Design the work surface of a robot welding cart. Origin at its centre, x along the length, y to the rear.

Fixtures with 16 mm pins must fit anywhere on a 50 mm grid, with a row at y −300. The frame underneath measures 1120 × 666 mm and holds the top by four M8 at (±350, ±300); nothing may stand above the surface. A robot base plate, 200 × 240 mm, is bolted through four grid holes at x 425 and 525, y −300 and −100, and passes 276 N m into the top. The welding current, 250 A, returns through the surface to a clamp on the edge. An M6 earth screw goes in from below at (−450, 366).

Stay within 1300 × 850 mm and 120 kg. 300 a year, in a shop full of spatter.

Steel stands spatter and conducts. I choose S355, 1200 × 750 × 16 mm, which holds 24 × 15 bores and weighs 104 kg. At 25 mm it would weigh 162 kg, over the limit.

Under the robot, a strip 200 mm wide with four bores in it has about 5800 mm³, so 276 N m gives 48 MPa.

The outline and undersize bores are laser-cut. A gantry mill then flattens both faces and finishes the bores to 16.05 mm, because a laser edge won't locate a pin to 0.05 mm. Chamfers of 1.2 mm above lead the pins in; those below are 0.5 mm. The M8 screws are countersunk 0.25 mm under the surface, between bores. The earth thread is blind, 10 mm deep, so the surface stays whole. Cold blackening and oil protect the plate, since paint would block the current.

CAD program (build123d, mm):

```python
"""Table top."""

from build123d import *

CLEAR = {2.5: 2.9, 3: 3.4, 4: 4.5, 5: 5.5, 6: 6.6, 8: 9, 12: 13, 16: 17}
SUNK = 0.25  # countersunk heads lie this far under the surface
TOP = (1200, 750, 16)
GRID = 50
GRID_COUNT = (24, 15)
BORE = 16.05
FRAME_Y = 333
UP = (Align.CENTER, Align.CENTER, Align.MIN)


def outline(*corners, plane=Plane.XY):
    """A sketch through corners (u, v); a third entry such as "C0.5" or "R6" chamfers or rounds that corner."""
    with BuildSketch(plane) as sketch:
        with BuildLine():
            Polyline(*[c[:2] for c in corners], close=True)
        make_face()
        for u, v, edge in (c for c in corners if len(c) == 3):
            corner = sketch.vertices().sort_by_distance((u, v, 0))[0]
            (chamfer if edge[0] == "C" else fillet)(corner, float(edge[1:]))
    return sketch.sketch


def section(*corners):
    """Half the section of a round piece, through corners (diameter, z)."""
    return outline(*[(c[0] / 2, *c[1:]) for c in corners], plane=Plane.XZ)


def turned(sketch):
    with BuildPart() as piece:
        revolve(sketch, Axis.Z)
    return piece.part


def at_height(points, z):
    return [Pos(x, y, z) for x, y in points]


def countersink(m, depth):
    """What a countersunk hole for an ISO 10642 screw takes away."""
    head = 2.24 * m
    return turned(section((0, -depth), (CLEAR[m], -depth), (CLEAR[m], (CLEAR[m] - head) / 2), (head + 0.8, 0.4), (0, 0.4)))


SIDES = (-1, 1)
TOP_EARTH = (-9 * GRID, FRAME_Y + 33)
TOP_EARTH_DEPTH = 10
TOP_SCREWS = [(x, side * 6 * GRID) for x in (-7 * GRID, 7 * GRID) for side in SIDES]
TABLE_BORES = [((i - (GRID_COUNT[0] - 1) / 2) * GRID, (k - (GRID_COUNT[1] - 1) / 2) * GRID) for k in range(GRID_COUNT[1]) for i in range(GRID_COUNT[0])]
TOP_CORNER, TOP_CHAMFER, TOP_UNDER_CHAMFER = 10, 1.2, 0.5


def table_plate(t):
    with BuildPart() as plate:
        with BuildSketch():
            RectangleRounded(*TOP[:2], TOP_CORNER)
        extrude(amount=-t)
    return plate.part


c, under, t = TOP_CHAMFER, TOP_UNDER_CHAMFER, TOP[2]
with BuildPart() as top:
    add(table_plate(t))
    chamfer(top.edges().group_by(Axis.Z)[-1], c)
    chamfer(top.edges().group_by(Axis.Z)[0], under)
    with Locations(*TABLE_BORES):
        add(turned(section((0, 0), (BORE + 2 * c, 0), (BORE, -c), (BORE, under - t), (BORE + 2 * under, -t), (0, -t))), mode=Mode.SUBTRACT)
    with Locations(*at_height(TOP_SCREWS, -SUNK)):
        add(countersink(8, t), mode=Mode.SUBTRACT)
    with Locations((*TOP_EARTH, -t)):
        Cylinder(3, TOP_EARTH_DEPTH, align=UP, mode=Mode.SUBTRACT)

result = top.part
```
